- The foot of a robot arm, between a greenhouse cart's mounting plate and the arm's column.
- Datum: the plate's top face and the arm's vertical axis. The column's seat is 39 mm above.
- Plate: four 9 mm holes on a 74 mm circle at 0 degrees, and two 6.05 mm holes on the same circle at 45 and 225 degrees. Only its underside can be reached once the arm stands.
- Column: 94 mm outside, with a spigot 54 mm across and 3 mm deep, and four 6.6 mm holes on a 66 mm circle at 45 degrees, reached from inside it.
- The arm is calibrated on the bench and must return to the same place after removal.
- Load: 156 N m, tilting or twisting, when a joint brake grips.
- Drips and damp. 20 a year.

The two screw patterns come from opposite faces, so the part is a thick ring with blind threads in both: M6, 14 mm deep, from above and M8, 20 mm deep, from below. They lie 45 degrees apart and don't meet.

When 156 N m tilts the arm about the ring's edge, the furthest M8 pulls about 1.1 kN. That is little for a thread 2.5 diameters deep in aluminium.

Two reamed holes in the underside hold 6 mm dowels, which slide into the plate and bring the arm back to its calibrated place. If the screws' friction failed, they would carry the twist: 156 / (2 x 0.037) = 2.1 kN each, or 75 MPa of shear.

The ring is turned from thick 6061-T6 tube, 95 mm outside, and covers the column's foot all round. Its 54.04 mm bore centres the spigot. The outer edges are chamfered, and paint protects it from the damp.

CAD program (FreeCAD, mm):

```python
"""Base ring."""

import math
import FreeCAD as App
import Part
from FreeCAD import Vector

DOWEL = (6, 16)
DOWEL_SEAT = 5.98
RING_D = 95
RING_H = 39
FOOT_CIRCLE = 66
COLUMN_PILOT = (54, 3)
RING_CIRCLE, RING_THREAD, FOOT_THREAD = 74, 20, 14  # the arm is bolted on from below
PITCH = {2.5: 0.45, 3: 0.5, 4: 0.7, 5: 0.8, 6: 1, 8: 1.25, 12: 1.75}
FLIP = App.Rotation(Vector(1, 0, 0), 180)


def polar(radius, angle, z=0):
    return Vector(radius * math.cos(math.radians(angle)), radius * math.sin(math.radians(angle)), z)


def circle_of(diameter, count, start=0, z=0):
    return [polar(diameter / 2, start + 360 * k / count, z) for k in range(count)]


FOOT_BOLTS = circle_of(FOOT_CIRCLE, 4, 45, RING_H)
RING_BOLTS, RING_PINS = circle_of(RING_CIRCLE, 4), circle_of(RING_CIRCLE, 2, 45)


def broken(profile):
    """The corners (radius, z) of a turned outline; a third number chamfers that corner."""
    corners = []
    for before, here, after in zip([profile[-1], *profile], profile, [*profile[1:], profile[0]]):
        if len(here) == 2:
            corners.append(here)
            continue
        for other in (before, after):
            part = here[2] / math.dist(here[:2], other[:2])
            corners.append(tuple(a + (b - a) * part for a, b in zip(here[:2], other)))
    return corners


def half_section(profile):
    points = [Vector(r, 0, z) for r, z in broken(profile)]
    return Part.Face(Part.makePolygon(points + points[:1]))


def turned(profile):
    return half_section(profile).revolve(Vector(0, 0, 0), Vector(0, 0, 1), 360)


def tapped(d, depth):
    """A blind tapped hole going down from z = 0: its thread, and the tap drill's run-out."""
    core, deep = (d - PITCH[d]) / 2, depth + 2 * PITCH[d]
    return turned([(0, 0), (d / 2, 0), (d / 2, -depth), (core, -depth), (core, -deep), (0, -deep - 0.6 * core)])


def dowel_hole():
    """A blind hole going down from z = 0, reamed undersize for half of a dowel, and the drill's run-out."""
    seat, deep, core = DOWEL_SEAT / 2, DOWEL[1] / 2 + 1, DOWEL[0] / 2 - 0.1
    return turned([(0, 0), (seat, 0), (seat, -deep), (core, -deep), (core, -deep - 1), (0, -deep - 1 - 0.36 * core)])


def base_ring_profile():
    pilot = COLUMN_PILOT[0] / 2 + 0.02
    return [(pilot, 0, 0.5), (RING_D / 2, 0, 0.5), (RING_D / 2, RING_H, 0.8), (pilot, RING_H, 0.5)]


base = turned(base_ring_profile())
holes = [tapped(6, FOOT_THREAD).translated(p) for p in FOOT_BOLTS]
holes += [tapped(8, RING_THREAD).transformed(App.Placement(p, FLIP).toMatrix()) for p in RING_BOLTS]
holes += [dowel_hole().transformed(App.Placement(p, FLIP).toMatrix()) for p in RING_PINS]

result = base.cut(holes)
Part.show(result)
```
